An action camera of 160 g rides on the nose of a quadcopter, and this piece holds it.

It lies on a flat plate. Take z = 0 as the plate's top and y = 0 as the line of the two front screws, with y aft. M3 screws come at (±18, 0) and (±11.8, 34.3). The camera has the usual two fingers, 3 mm thick, on an M5 cross bolt; put that bolt at y = 3.3, z = 11.2, and let the owner tilt the camera and tighten it with one tool. Leave everything aft of y = 45 to the battery.

In flight, wind pushes the camera back with about 2 N, some 30 mm above the bolt. Motor buzz should not reach the picture, and a crash should not snap the mount. Outdoor use, -10 to 40 C. Yearly need: 3,000.

Buzz and crashes call for a soft material, while 2 N of wind on a 41 mm lever calls for a stiff one. I mould it in TPU and win back stiffness by shape.

The base is 3 mm thick and spreads over all four screws. Three prongs stand on it with gaps of 3.1 mm for the camera's fingers. A saddle 6.5 mm high joins the prongs, hollowed round the bolt axis so that the fingers can swing, and ribs run back from them toward the rear screws, because the wind bends the prongs that way. A 2 mm flare eases the outer prongs into the base. The camera will still nod by an estimated two to three degrees in full wind, which has to be tested.

One outer prong has a hexagon pocket, 8.1 mm across flats and 2.5 deep. It holds the M5 nut, so a single tool tightens the bolt.

CAD program (FreeCAD, mm):

```python
"""Action camera base. z = 0 is the plate's top, as in the brief; the line of the front screws, the brief's y = 0, lies at y = -121.3 here."""

import math
import FreeCAD as App
import Part
from FreeCAD import Vector

DRAFT = 1
M3_CLEAR = 3.3
FRONT_POST = (11.8, -87)
TOP_X = 15.7
BROW_X = 22
BROW_Y = -125.5
BROW = [(BROW_X, BROW_Y, 2), (BROW_X, -112, 3), (TOP_X, -103, 4)]
NOSE_SCREW = (18, -121.3)
BASE_T, BASE_END, BASE_EDGE_R, PRONG_FLARE = 3, -80.5, 0.8, 2
PRONG_R, PRONG_RISE, PRONG_MID, PRONG_GAP, PRONG_SPAN, PRONG_FLOOR = 7.5, 11.2, 3.3, 3.1, 19.9, 3.4
PRONG_LIP, SADDLE_H, RIB_KNEE, RIB_END = 5.5, 6.5, (-98, 9.5), -90.5  # a saddle between the prongs; behind them, it and three ribs run out toward the rear screws
PRONG_HOLE, PRONG_NUT, PRONG_NUT_DEEP = 5.3, 8.1, 2.5


def tan(degrees):
    return math.tan(math.radians(degrees))


def rounded(corners):
    """A face from corners (x, y) or (x, y, radius)."""
    points, runs = [Vector(c[0], c[1], 0) for c in corners], []
    for k, corner in enumerate(corners):
        here, radius = points[k], corner[2] if len(corner) > 2 else 0
        if radius:
            back, on = (points[k - 1] - here).normalize(), (points[(k + 1) % len(points)] - here).normalize()
            half = back.getAngle(on) / 2
            reach, bulge = radius / math.tan(half), radius / math.sin(half) - radius
            runs.append([here + back * reach, here + (back + on).normalize() * bulge, here + on * reach])
        else:
            runs.append([here])
    edges = []
    for run, following in zip(runs, runs[1:] + runs[:1]):
        if len(run) == 3:
            edges.append(Part.Arc(*run).toShape())
        edges.append(Part.LineSegment(run[-1], following[0]).toShape())
    return Part.Face(Part.Wire(edges))


def both_sides(half):
    """An outline or a list of holes of the left side, and its mirror image."""
    return [*half, *[(-c[0], *c[1:]) for c in reversed(half)]]


def prong_bolt_way():
    """The way of the M5 bolt through the prongs, with the pocket for its nut."""
    length = PRONG_SPAN + 2
    way = Part.makeCone(PRONG_HOLE / 2 - 0.1, PRONG_HOLE / 2 + 0.15, length,
                        Vector(-length / 2, BROW_Y + PRONG_R, PRONG_RISE), Vector(1, 0, 0))
    corner_r = PRONG_NUT / 2 / math.cos(math.radians(30))
    centre = Vector(PRONG_SPAN / 2 - PRONG_NUT_DEEP, BROW_Y + PRONG_R, PRONG_RISE)
    corners = [centre + Vector(0, corner_r * math.cos(math.radians(60 * k)), corner_r * math.sin(math.radians(60 * k))) for k in range(6)]
    nut = Part.Face(Part.makePolygon(corners + corners[:1])).extrude(Vector(PRONG_NUT_DEEP + 1, 0, 0))
    return way.fuse(nut)


y, top, lean, reach = BROW_Y + PRONG_R, PRONG_RISE + PRONG_R, PRONG_RISE * tan(DRAFT), PRONG_SPAN / 2 + PRONG_FLARE

side = [(BROW_Y + lean, PRONG_RISE), (BROW_Y, 0), (RIB_END, 0), (RIB_END, BASE_T), RIB_KNEE, (y + PRONG_R - lean, PRONG_RISE)]
points = [Vector(-reach, *p) for p in side]
arc = Part.Arc(points[-1], Vector(-reach, y, top - lean), points[0]).toShape()
prongs = Part.Face(Part.Wire(Part.makePolygon(points).Edges + [arc])).extrude(Vector(2 * reach, 0, 0))
slim = top * tan(0.6)
flank = [(reach + 1, 0), (reach + 1, BASE_T), (PRONG_SPAN / 2, BASE_T, PRONG_FLARE), (PRONG_SPAN / 2 - slim, top), (PRONG_MID / 2 + PRONG_GAP + slim, top),
         (PRONG_MID / 2 + PRONG_GAP, BASE_T), (PRONG_MID / 2, BASE_T), (PRONG_MID / 2 - slim, top)]
front = rounded(both_sides(flank))
front.Placement = App.Placement(Vector(0, BROW_Y, 0), App.Rotation(Vector(1, 0, 0), 90))
prongs = prongs.common(front.extrude(Vector(0, RIB_END - BROW_Y, 0))).removeSplitter()

side = [(BROW_Y, 0), (RIB_END, 0), (RIB_END, BASE_T), (y + PRONG_R + 2, SADDLE_H), (y, SADDLE_H), (BROW_Y + PRONG_LIP * tan(DRAFT), PRONG_LIP)]
half_width = PRONG_MID + PRONG_GAP
points = [Vector(-half_width, *p) for p in side]
saddle = Part.Face(Part.makePolygon(points + points[:1])).extrude(Vector(2 * half_width, 0, 0))
saddle = saddle.cut(Part.makeCylinder(PRONG_RISE - PRONG_FLOOR, 2 * half_width + 2, Vector(-half_width - 1, y, PRONG_RISE), Vector(1, 0, 0)))

base = rounded(both_sides([*BROW, (TOP_X, BASE_END, 3)])).extrude(Vector(0, 0, BASE_T))
base = base.makeFillet(BASE_EDGE_R, [e for e in base.Edges if e.CenterOfMass.z > BASE_T - 0.01])
base = base.multiFuse([prongs, saddle]).removeSplitter()
for hole in both_sides([FRONT_POST, NOSE_SCREW]):
    base = base.cut(Part.makeCylinder(M3_CLEAR / 2, BASE_T + 2, Vector(*hole, -1)))
base = base.cut(prong_bolt_way()).removeSplitter()

result = base
Part.show(result)
```
